The straight middle of a serving robot's mast is 416 mm long and joins a cast piece at each end. Both castings are open channels: 70 mm deep, 25 mm wide, open outward, with sides that taper by 1.5 degrees and 9 mm radii on the outside where they meet the web. A tapped plate inside bridges each joint, with M5 countersunk screws 15 mm from the joint and 16 mm either side of the middle. Cables run inside, under a plastic skin held by one 3.5 mm screw 230 mm up. Tray brackets fasten to the inner face at 108 and 351 mm from the lower end, with spare heights at 28, 189 and 270 mm; each bracket has two 5 mm pegs, 14 mm apart and 3 mm long, and two M5 screws 32 mm apart. A bracket carries up to 98 N, and a push on the robot's screen bends the lower end with 40 N m fore and aft. Make 4,000 a year, to be wiped daily.

A straight channel of constant section calls for an extrusion, here in 6063-T6, sawn to 416 mm. The section copies the castings' outline, taper included, so the joints run flush.

The web on the tray side is 5 mm thick and the two cheeks 3 mm. Strength does not set this: 40 N m makes less than 10 MPa. The web is 5 mm for its threads, six turns of M5, and for the slots.

At each of the five tray heights a blind slot, 19.2 × 5.2 mm and 3.3 mm deep, takes both pegs. The pegs carry the tray's weight, and the two screws only hold the bracket against the face. The slot stops 1.7 mm short of the inside, so no cable can catch in it.

The splice and skin screws are countersunk, so a cloth passes over their heads. Powder coating follows the drilling and tapping, with the M5 holes and the peg slots plugged: a coat of 0.08 mm would clog the threads and take 0.16 mm of the pegs' 0.2 mm play.

Left open, the slot and two M5 holes at each of the three spare heights gather dirt in a face that is wiped daily, and the holes let water through to the cables. So after coating, an M5 × 5 set screw closes each of the six free holes, flush with both sides of the web, and a silicone plug each of the three free slots. The set screws have a locking patch all round the thread: it holds them, as a through hole gives them nothing to tighten against, and it keeps the water out. The plugs measure 19.5 × 5.5 × 3 mm, 0.3 mm more than the slot in length and width, so they grip its sides and stay just below the face. When a tray moves, the screws and plugs from its new height close the one it leaves.

CAD program (build123d, mm):

```python
"""Upright, as it stands in the mast: z runs up the mast from the top of the robot's base, so the lower end lies at z = 200. The inner face lies at x = 211."""

import math
from build123d import *

SIDES = (-1, 1)


def tan(degrees):
    return math.tan(math.radians(degrees))


CLEAR = {3: 3.4, 3.5: 3.9, 4: 4.5, 5: 5.5, 6: 6.6}  # ISO 273 medium
SINK_D = {3.5: 7, 4: 9, 5: 11.2}  # ISO 7050, ISO 10642
TOP_Z = 231
LEAN = 7
WIDTH = 480
STEP = 17
UPRIGHT_W = 29
UPRIGHT_D = 70
TRIM_T = 4
WEB, CHEEK, EDGE_R = 5, 3, 9
WIDE_X = (WIDTH - UPRIGHT_W) / 2
NARROW_X = WIDE_X - STEP
LOW_CRANK = 162
HIGH_CRANK = 652
FOOT_TOP = 200
UPRIGHT_TOP = 616
SCREW_Y, SPLICE_ROW = 16, 15
CROSSBAR_ROWS = (701, 721)
TRIM_SCREWS = (95, 430, 701)
SPARE_ROWS = (228, 389, 470)  # other heights for the trays; set screws and silicone plugs close them until then
PEG_SLOT = (19.2, 5.2)
PEG_SLOT_DEPTH = 3.3
TRAYS = {"bottom": (382, 420, -10, 288), "middle": (414, 470, 4, 562), "top": (414, 496, 20, 803)}
TAB_DROP = 25


def outline(points):
    """A face through corners (x, y) or (x, y, radius)."""
    spots = [Vector(*p[:2]) for p in points]
    radii = [p[2] if len(p) > 2 else 0 for p in points]
    if sum(a.cross(b).Z for a, b in zip(spots, spots[1:] + spots[:1])) < 0:
        spots, radii = spots[::-1], radii[::-1]
    corners = []
    for before, here, after, r in zip(spots[-1:] + spots, spots, spots[1:] + spots[:1], radii):
        u, v = (before - here).normalized(), (after - here).normalized()
        half = math.radians(u.get_angle(v)) / 2
        reach = r / math.tan(half)
        corners.append((here + u * reach, here + (u + v).normalized() * (r / math.sin(half) - r), here + v * reach) if r else (here,))
    edges = []
    for corner, following in zip(corners, corners[1:] + corners[:1]):
        if len(corner) == 3:
            edges.append(Edge.make_three_point_arc(*corner))
        if (corner[-1] - following[0]).length > 1e-6:
            edges.append(Edge.make_line(corner[-1], following[0]))
    return Face(Wire(edges))


def middle_x(s):
    return WIDE_X if LOW_CRANK <= s <= HIGH_CRANK else NARROW_X


def inner_x(s):
    return middle_x(s) - UPRIGHT_W / 2


def channel_corners(share, past=0):
    """The outside of the grey channel (share 0) or its inside (1), from rim to rim."""
    back, rim, half = share * WEB - UPRIGHT_W / 2, UPRIGHT_W / 2 - TRIM_T + past, UPRIGHT_D / 2 - share * CHEEK
    low, r = half - (rim - back) * tan(1.5 + share), EDGE_R - share * (EDGE_R - 5)
    return [(rim, -half), (back, -low, r), (back, low, r), (rim, half)]


def mast_screws(start, end):
    """Countersunk screws in the inner face between two heights: y, height, size."""
    rows = [joint + way * SPLICE_ROW for joint in (FOOT_TOP, UPRIGHT_TOP) for way in SIDES] + list(CROSSBAR_ROWS)
    every = [(way * SCREW_Y, s, 5) for s in rows for way in SIDES] + [(0, s, 3.5) for s in TRIM_SCREWS]
    return [screw for screw in every if start < screw[1] < end]


def tray_row(level):
    """Where along the mast a tray's brackets are screwed on."""
    return (TRAYS[level][3] - TAB_DROP - TOP_Z) / math.cos(math.radians(LEAN))


def bracket_rows(start, end):
    return sorted(s for s in (*map(tray_row, TRAYS), *SPARE_ROWS) if start < s < end)


def mast_taps(start, end):
    return [(way * SCREW_Y, s) for s in bracket_rows(start, end) for way in SIDES]


def peg_slots(start, end, draft=0):
    """The room of the blind slots in the inner face between two heights."""
    with BuildPart() as slots:
        with BuildSketch(*[Plane((inner_x(s) + PEG_SLOT_DEPTH, 0, s), x_dir=(0, 1, 0), z_dir=(-1, 0, 0)) for s in bracket_rows(start, end)]):
            SlotOverall(*PEG_SLOT)
        extrude(amount=PEG_SLOT_DEPTH + 1, taper=-draft)
    return slots.part


def drill_mast(start, end, at=Location()):
    for y, s, d in mast_screws(start, end):
        with Locations(at * Location((inner_x(s), y, s), (0, -90, 0))):
            CounterSinkHole(CLEAR[d] / 2, SINK_D[d] / 2, WEB + 1, 90)
    for y, s in mast_taps(start, end):
        with Locations(at * Location((inner_x(s), y, s), (0, -90, 0))):
            Hole(5 / 2, WEB + 1)


UPRIGHT_SECTION = channel_corners(0) + channel_corners(1)[::-1]

with BuildPart() as upright:
    with BuildSketch(Plane((WIDE_X, 0, FOOT_TOP))):
        add(outline(UPRIGHT_SECTION))
    extrude(amount=UPRIGHT_TOP - FOOT_TOP)
    add(peg_slots(FOOT_TOP, UPRIGHT_TOP), mode=Mode.SUBTRACT)
    drill_mast(FOOT_TOP, UPRIGHT_TOP)

result = upright.part
```
